A cargo tray slides by hand in two aluminium channels, metal against metal unless something lies between. That is this part's job, once in each channel, so 120 a year.

- Channel: 970 long, inside 22 high and 12.5 deep, open toward the tray. The channels' inner backs are 291 apart.
- Tray: 288 wide; its edge is 19 high.
- Drawn out with 15 kg on it, the tray presses up to about 150 N on the front end of each channel.
- A stop pin, in a plunger with an M8 thread, enters the right channel from above, 40 from the front end and 7 from the outside of the channel's back, which is 1.5 thick.
- No grease, because the cargo is cartons.
- The part is glued into the channel. A block 40 long, glued into the part's rear end, stops the tray when it is pushed home.
- The same part should fit left and right.

There is 1.5 mm beside the tray and 3 mm over its height, so the liner must be thin, even and slippery when dry. PA6 slides on aluminium without grease, and takes glue once it is roughened. An extruded channel gives the same wall over the whole 970 mm and only has to be sawn to length and drilled.

The wall is 1.15 mm. That leaves 0.35 mm on each side of the tray and 0.6 mm in height, enough to slide without rattling far. The outside is 21.9 mm high, so it slips into the 22 mm channel. One piece lines the bottom, back and top, because the overhanging tray presses down at the front and up at its rear end.

An 8.5 mm hole through one flange clears the plunger. The section is symmetrical, so the part turned over fits the other channel, where the hole faces down and does nothing.

CAD program (FreeCAD, mm):

```python
"""Rail liner, drawn as it lies in the left channel: x runs forward to the front end at 545, z up, and y = 0 is the outside of its back.

Turned over about x for the right channel, it has its hole on top.
"""

import FreeCAD as App
import Part
from FreeCAD import Vector

UP = Vector(0, 0, 1)
RAIL_X = (-425, 545)
RAIL_Y = 147
RAIL_W = 14
RAIL_H = 25
RAIL_WALL = 1.5
LINER_T = 1.15
CATCH_X = 505
CATCH_Y = -140
CASSETTE_PLUNGER = (8, 8, 5, 5, 18)


def channel(width, height, slot_depth, slot_height):
    """Corners of a C section with its back on y = 0, open toward -y."""
    half = [(0, height / 2), (-width, height / 2), (-width, slot_height / 2), (slot_depth - width, slot_height / 2)]
    return half + [(y, -z) for y, z in half[::-1]]


LINER_W, LINER_H = RAIL_W - RAIL_WALL, RAIL_H - 2 * RAIL_WALL - 0.1


def profile(corners, first, last):
    points = [Vector(first, y, z) for y, z in corners]
    face = Part.Face(Part.makePolygon(points + points[:1]))
    return face.extrude(Vector(last - first, 0, 0))


liner = profile(channel(LINER_W, LINER_H, LINER_W - LINER_T, LINER_H - 2 * LINER_T), *RAIL_X)
catch_hole = Part.makeCylinder((CASSETTE_PLUNGER[0] + 0.5) / 2, 7, Vector(CATCH_X, RAIL_WALL - CATCH_Y - RAIL_Y, -RAIL_H / 2), UP)

result = liner.cut(catch_hole)
Part.show(result)
```
